This shaft holds the turning half of a drone's rotor motor in its bearings. The propeller bolts to the rotor itself, so the shaft carries thrust but no drive torque.

Heights from the underside of the lower bearing, in mm:
- Bearings with a 6 bore at 0 to 5 and 16 to 21.
- The aluminium rotor has an 8.5 bore from 22.5 to 27, and must never come off upwards.
- The propeller's hub lies on the rotor at 27 and is centred by its own recess, 11 across and 1.8 deep.
- A 0.7 clip for a 5 groove fits under the lower bearing, with a shim of 0.3 to 0.7 between them to take up end play.
- Thrust is up to 85 N upwards, at 6,300 rpm.
- Outdoor use, with bearings changed in service; 1,200 a year.

Thrust sets the shape. The rotor pushes up on a head at the top of the shaft, and the clip at the bottom passes the pull to the lower bearing. On the groove's 0.5 mm step, 85 N is only 10 MPa.

From below, a 6 mm journal runs through both bearings to a shoulder at 21 mm, which rests on the upper one. There it steps up to 8.53 mm, a 0.03 mm press in the rotor's bore. The head is 10.94 mm across and 1.5 mm high. It keeps the rotor from coming off and centres the propeller without filling its recess.

The groove begins 0.5 mm below the bearing, the middle of the shims' range. The whole shaft is 31.5 mm long.

I turn it from 420 stainless, then harden and grind it, so that it resists rust and the journal isn't scored when bearings are changed.

The part in build123d (millimetres):

```python
"""Motor shaft, upright; the underside of the lower bearing is at z = 11."""

from build123d import *

MOUNT_TOP = 12.5
ROTOR_BEARING, ROTOR_BEARINGS_Z = (6, 15, 5), (MOUNT_TOP - 1.5, 27)  # 696; the lower one is flush, so the clip slides on below the base
BELL_TOP = 38
SHAFT_SEAT = 8.5
SHAFT_HEAD = 11
SHAFT_HEAD_H = 1.5
SHAFT_PRESS = 0.03
SHIM_T, CLIP_T, CLIP_GROOVE = 0.5, 0.7, 5  # the shim is picked from a set, 0.3 to 0.7, to take up the end float


def outline(points, plane=Plane.XY):
    """A polygon; a third number rounds that corner."""
    with BuildSketch(plane) as sketch:
        Polygon(*[p[:2] for p in points], align=None)
        for x, y, *radius in points:
            if radius:
                fillet(sketch.vertices().sort_by_distance((x, y, 0))[0], radius[0])
    return sketch.sketch


def turn(profile):
    outside, inside = profile
    revolve(outline(outside + inside[::-1], Plane.XZ), Axis.Z)


BASE_TOP = ROTOR_BEARINGS_Z[1] + ROTOR_BEARING[2]
JOURNAL_R, GROOVE_TOP = ROTOR_BEARING[0] / 2, ROTOR_BEARINGS_Z[0] - SHIM_T
SHAFT_END, SEAT_R = GROOVE_TOP - 2.5, (SHAFT_SEAT + SHAFT_PRESS) / 2
MOTOR_SHAFT = ([(JOURNAL_R - 0.4, SHAFT_END), (JOURNAL_R, SHAFT_END + 0.4), (JOURNAL_R, BASE_TOP), (SEAT_R - 0.3, BASE_TOP), (SEAT_R, BASE_TOP + 0.3), (SEAT_R, BELL_TOP),
                (SHAFT_HEAD / 2 - 0.03, BELL_TOP), (SHAFT_HEAD / 2 - 0.03, BELL_TOP + SHAFT_HEAD_H)], [(0, SHAFT_END), (0, BELL_TOP + SHAFT_HEAD_H)])
CLIP_SLOT = (CLIP_GROOVE / 2, GROOVE_TOP - CLIP_T - 0.05, GROOVE_TOP)

r, z0, z1 = CLIP_SLOT
with BuildPart() as part:
    turn(MOTOR_SHAFT)
    revolve(outline([(r, z0), (r + 1, z0), (r + 1, z1), (r, z1)], Plane.XZ), Axis.Z, mode=Mode.SUBTRACT)

result = part.part
```
